For a raised feeder we need a bowl that holds at least 1.4 litres of food or water, goes through the dishwasher daily and has no edge that could cut a tongue. Two per stand makes 60,000 a year.

It drops into a horizontal wire hoop, 194 mm across the wire's centre line, of 5.9 mm wire, and should centre itself there. At the lowest setting the floor is 102 mm below the hoop.

Towards the post, a 12 mm wide steel finger lies on top of the rim and reaches 39 mm down inside. Its face towards the bowl's wall leans 13 degrees from upright and, extended, crosses the rim's plane 93.4 mm from the bowl's axis. It should almost touch the wall, so that a nose cannot tilt the bowl out. The post's collar is 125.7 mm from the bowl's axis.

Food, dishwasher and teeth call for stainless steel. I use 304 sheet, 0.46 mm thick, drawn from a disc of about 280 mm and polished.

The wall opens at 13 degrees, parallel to the finger, and its inside line meets the rim's plane at 94 mm radius. That leaves 0.4 mm to the finger's edges. The same taper lets the bowl leave the die and drop easily into the hoop. With a depth of 70 mm it holds about 1.6 litres.

Near the top the wall flares through a 9 mm radius to a rim 205 mm across. This shoulder rests on the hoop at a slope of 48 degrees, so the bowl centres itself, and a hoop 0.5 mm off its radius moves the rim by only about 0.6 mm.

The floor's corner has a 10 mm radius, easy to draw and to wipe. The cut edge is curled under and shut in a 2 mm bead.

The part in OpenSCAD (millimetres):

```openscad
// Bowl.

$fn = 360;
ARC_STEPS = 24;

BOWL_D = 205;
BOWL_DEPTH = 70;
BOWL_T = 0.46;
MOUTH_D = 188;
BOWL_TAPER = 13;
FLOOR_R = 10;
SHOULDER_R = 9;
BEAD_R = 1;
BEAD_ANGLE = 295;  // the cut edge is curled under and shut, away from tongue and fingers
FINGER_ANGLE = 90 - BOWL_TAPER;
flange = BOWL_D / 2 - BEAD_R;

floor = BOWL_T - BOWL_DEPTH;
heel = MOUTH_D / 2 + floor * tan(BOWL_TAPER);

// centres of the three bends, each shared by the inside and outside skins
floor_bend = [heel - FLOOR_R * tan(FINGER_ANGLE / 2), floor + FLOOR_R];
shoulder_bend = [MOUTH_D / 2 + SHOULDER_R * tan(FINGER_ANGLE / 2), -SHOULDER_R];
bead = [flange, -BEAD_R];

// Point on a circle.
function polar(center, radius, angle) =
    center + radius * [cos(angle), sin(angle)];

// Points along an arc, both ends included.
function arc(center, radius, start, end) =
    [for (i = [0 : ARC_STEPS])
        polar(center, radius, start + (end - start) * i / ARC_STEPS)];

rotate_extrude()
    polygon(concat(
        // inside
        [[0, floor]],
        arc(floor_bend, FLOOR_R, -90, -90 + FINGER_ANGLE),
        arc(shoulder_bend, SHOULDER_R, 90 + FINGER_ANGLE, 90),
        arc(bead, BEAD_R, 90, 90 - BEAD_ANGLE),
        // outside
        arc(bead, BEAD_R - BOWL_T, 90 - BEAD_ANGLE, 90),
        arc(shoulder_bend, SHOULDER_R - BOWL_T, 90, 90 + FINGER_ANGLE),
        arc(floor_bend, FLOOR_R + BOWL_T, -90 + FINGER_ANGLE, -90),
        [[0, floor - BOWL_T]]
    ));
```
